Background: a folding chair's seat turns on two bolts, one through each side member. Behind the bolts the members run on as tails, which the rear legs guide and stop.

Datum: bolt axis; X forward, Y up, square to the seat.

- Bolt M6, plain for 38 mm under its head, of which 18.6 mm is used before this part's outer face.
- Front cross rail: tenon 19.9 high, 7.9 thick, 14 long, at (219, 7); its front face is at X 229.
- Rear cross rail: tenon 19.9 along X, 7.9 high, 14 long, at (-128, 0.5).
- Seat surface: Y 21.
- Stop bar: 17.9 mm round, above the tail at X -151, underside at Y 21.
- Guide pin: 8 mm, pressed in at (-157.7, 11).
- Loads: 415 N down at the front rail; 477 N down from the stop bar.
- Needed: 12,000 a year and 12,000 mirrored.

The member is a beam over its bolt. The front rail's load gives 415 N × 219 mm = 91 Nm there. A maple section of 35 × 20 mm, less the 6.2 mm bolt hole, takes it at about 24 MPa, roughly a quarter of breaking.

The top edge lies at Y 21, so it is flush with the seat and meets the stop bar directly. The tail ends at X -179, 21 mm behind the pin, to keep wood around a pressed hole. That hole is 7.9 mm for the 8 mm pin.

Twenty millimetres of thickness puts nearly the whole rail on the bolt's plain shank. It also allows mortises 15 mm deep with 5 mm left outside. The front mortise stands upright and the rear one lies flat, as their tenons do.

The piece is sawn from planed board, routed on both faces and varnished. Outer edges are rounded 3 mm, the end corners 4 mm.

The model, in OpenSCAD:

```openscad
// Right side rail.

$fn = 96;

THICK = 20;
EDGE_R = 2;
TENON_T = 8;
MORTISE_DEPTH = 15;
UPRIGHT_LEAN = 27.5;
UPRIGHT_W = 35;
HINGE_X = 194;
SHOULDER_R = 19;
BOLT_HOLE = 6.2;
LEG_LEAN = 14;
OPEN_Y = -2.5;
SEAT_SLOPE = 4;
SEAT_TOP = 21;
SEAT_FRONT = 231;
SEAT_TAIL = -179;
SIDE_RAIL_H = 35;
NOSE_R = 4;
SIDE_EDGE_R = 3;
FRONT_SETBACK = 2;
SLAT_L = 334;
SLAT_T = 12;
REAR_RAIL_W = 30;
REAR_RAIL_H = 25;
REBATE_W = 13.5;
REBATE_DEPTH = 4;
SLAT_END_ROOM = 1.5;  // in the rebate, so that the slats' length doesn't set the rails' spacing
SEAT_TENON_W = 20;
FRONT_TENON_Y = 7;
PIN_Y = 11;
PIN_HOLE = 7.9;
eps = 0.01;

// Turns a point from a frame across the chair, whose X leans to the rear from upright,
// to [rearward, up]. The same turn takes it back.
function leaning(p, lean) = [
    p.x * sin(lean) + p.y * cos(lean),
    p.x * cos(lean) - p.y * sin(lean)
];

// A point of the leg's frame, in the seat's frame.
function leg_to_seat(p) =
    leaning(leaning(HINGE, UPRIGHT_LEAN) + leaning(p, -LEG_LEAN), SEAT_SLOPE - 90);

// Where the leg's line y is at this height over the seat bolt, in the leg's frame.
function on_leg(height, y) =
    [(height - leg_to_seat([0, y]).y) / cos(LEG_LEAN + SEAT_SLOPE), y];

HINGE = [HINGE_X, UPRIGHT_W / 2 + SHOULDER_R];
THROAT = on_leg(PIN_Y, OPEN_Y);
PIN_AT = [leg_to_seat(THROAT).x, PIN_Y];
SLAT_X = SEAT_FRONT - FRONT_SETBACK - THICK;  // the slats' shoulder
FRONT_RAIL = [SLAT_X + THICK / 2, FRONT_TENON_Y];
REAR_RAIL = [
    SLAT_X - SLAT_L - SLAT_END_ROOM + REBATE_W - REAR_RAIL_W / 2,
    SEAT_TOP - SLAT_T + REBATE_DEPTH - REAR_RAIL_H / 2
];

function arc(centre, r, from, to) = [
    for (i = [0 : $fn / 4])
        let (a = from + (to - from) * i / ($fn / 4))
            centre + r * [cos(a), sin(a)]
];

// One upright corner of the rail, with its top and bottom edges rounded.
module corner() {
    rotate_extrude()
        polygon(concat(
            [[0, -THICK / 2]],
            arc([NOSE_R - SIDE_EDGE_R, SIDE_EDGE_R - THICK / 2], SIDE_EDGE_R, -90, 0),
            arc([NOSE_R - EDGE_R, THICK / 2 - EDGE_R], EDGE_R, 0, 90),
            [[0, THICK / 2]]
        ));
}

module rail() {
    hull()
        for (x = [SEAT_TAIL + NOSE_R, SEAT_FRONT - NOSE_R],
             y = [SEAT_TOP - SIDE_RAIL_H + NOSE_R, SEAT_TOP - NOSE_R])
            translate([x, y, 0]) corner();
}

module mortise(at, angle = 0) {
    translate([at.x, at.y, THICK / 2 - MORTISE_DEPTH])
        rotate(angle)
            linear_extrude(MORTISE_DEPTH + eps)
                hull()
                    for (side = [-1, 1])
                        translate([side * (SEAT_TENON_W - TENON_T) / 2, 0])
                            circle(d = TENON_T);
}

module hole(at, d) {
    translate([at.x, at.y, 0])
        cylinder(d = d, h = THICK + 2 * eps, center = true);
}

difference() {
    rail();
    mortise(FRONT_RAIL, 90);
    mortise(REAR_RAIL);
    hole([0, 0], BOLT_HOLE);
    hole(PIN_AT, PIN_HOLE);
}
```
